Inside a sealed metal cylinder, three amplifier boards read very faint sensor signals. A logger board with a clock and a switching supply sits above them. Something has to keep its electrical noise away from the amplifiers.

Requirements:

- It goes between the top amplifier board and the logger, with 30 mm of room on each side.
- Four brass spacers carry the stack. Their M4 studs stand on a 42 mm radius about the cylinder's axis, 90° apart. They connect electrically to the cylinder's cap.
- The cylinder's bore is 116 mm. Sensor leads and board links up to 1.8 mm thick pass along its wall, and mustn't be pinched.
- The logger board above weighs little; the whole stack must stand handling on the bench.
- The air inside is dry. Two pieces a year.

A plain conducting disc across the bore does the job, if it is tied to the housing. The brass spacers clamp it on both faces, so it needs no earth lead.

It is 106 mm across. That leaves 5 mm all round to the wall, enough for the leads, and still covers the boards' inputs. A larger disc would screen a little better but would trap the wires when the tube is slid on.

Aluminium 5052 conducts well, is light and needs no coating in dry air. At 1.52 mm the sheet is stiff enough to stand between four spacers and carry the logger above it.

Four holes of 4.5 mm on the 42 mm radius let the M4 studs through with some play, so the stack lines itself up. The laser cuts outline and holes together, and nothing is bent.

CAD program (build123d, mm):

```python
"""Shield."""

import math
from build123d import *

STANDING = (Align.CENTER, Align.CENTER, Align.MIN)
CLEARANCE = {3: 3.4, 4: 4.5, 5: 5.5, 6: 6.6, 8: 9}


def polar(radius, angle, z=0):
    return Vector(radius * math.cos(math.radians(angle)), radius * math.sin(math.radians(angle)), z)


HALF_PITCH = 22.5
DISC_D = 106
DISC_HOLE_R = 42
SHIELD_T = 1.52
DISC_HOLES = [polar(DISC_HOLE_R, 90 * k - HALF_PITCH) for k in range(4)]
d = DISC_D
thickness = SHIELD_T
holes = DISC_HOLES
hole_d = CLEARANCE[4]

with BuildPart() as plate:
    Cylinder(d / 2, thickness, align=STANDING)
    with Locations(*holes):
        Hole(hole_d / 2)

result = plate.part
```
